This piece holds an upright stainless pipe, 42.4 mm across, in its bracket. The bracket has a half-round seat; its flat front face lies 0.5 mm behind the pipe's axis and is 88 mm wide and 15 mm high. It has two M6 threads, 14 mm deep, 30 mm to each side of the axis.

Two brackets share the pipe with its valve and hose. Each place must hold about 60 N along the pipe and 190 N across it, by grip alone, because the pipe's height and angle are set at assembly. It is taken off from the front whenever the pipe is cleaned, so it shouldn't have sharp outer corners. We fit two a machine, 50 a year, in a splashed area.

Grip alone has to hold the pipe, so the cap must never bottom on its bracket. Its flat face ends 0.5 mm in front of the pipe's axis; with the bracket's own 0.5 that leaves a 1 mm gap for the screws to squeeze.

I mill it from 6061-T6, 88 mm wide and 15 thick to match the bracket, and anodise it. It reaches 29 mm from the axis, which leaves 7.8 mm over the pipe. Two 6.6 mm holes, 60 mm apart, are drilled across in a jig and keep 5.5 mm of metal beside the bore.

With only 2 kN in each screw and a friction of 0.15 on both halves, the grip is 2 x 0.15 x 4000 = 1200 N, far above the 60 N along the pipe. The outer corners have an 8 mm radius for the hands, and the screw heads still sit on flat metal.

The model, in CadQuery:

```python
"""Lance clamp."""

import cadquery as cq

CLEAR = {3: 3.4, 4: 4.5, 5: 5.5, 6: 6.6, 8: 9, 12: 13}  # clearance holes by thread

CLAMP_T, CLAMP_GAP = 15, 0.5
LANCE_D = 42.4
SADDLE_W = 88
CLAMP_CAP_H, CLAMP_CAP_R, CLAMP_PITCH = 29, 8, 60

clamp = (
    cq.Workplane("XY")
    .box(SADDLE_W, CLAMP_CAP_H - CLAMP_GAP, CLAMP_T, centered=(True, False, False))
    .translate((0, -CLAMP_CAP_H, 0))
    .edges("|Z and <Y")
    .fillet(CLAMP_CAP_R)
)

lance = cq.Workplane("XY").circle(LANCE_D / 2).extrude(CLAMP_T)

bolts = (
    cq.Workplane("XZ")
    .pushPoints([(-CLAMP_PITCH / 2, CLAMP_T / 2), (CLAMP_PITCH / 2, CLAMP_T / 2)])
    .circle(CLEAR[6] / 2)
    .extrude(CLAMP_CAP_H)
)

result = clamp.cut(lance).cut(bolts)
```
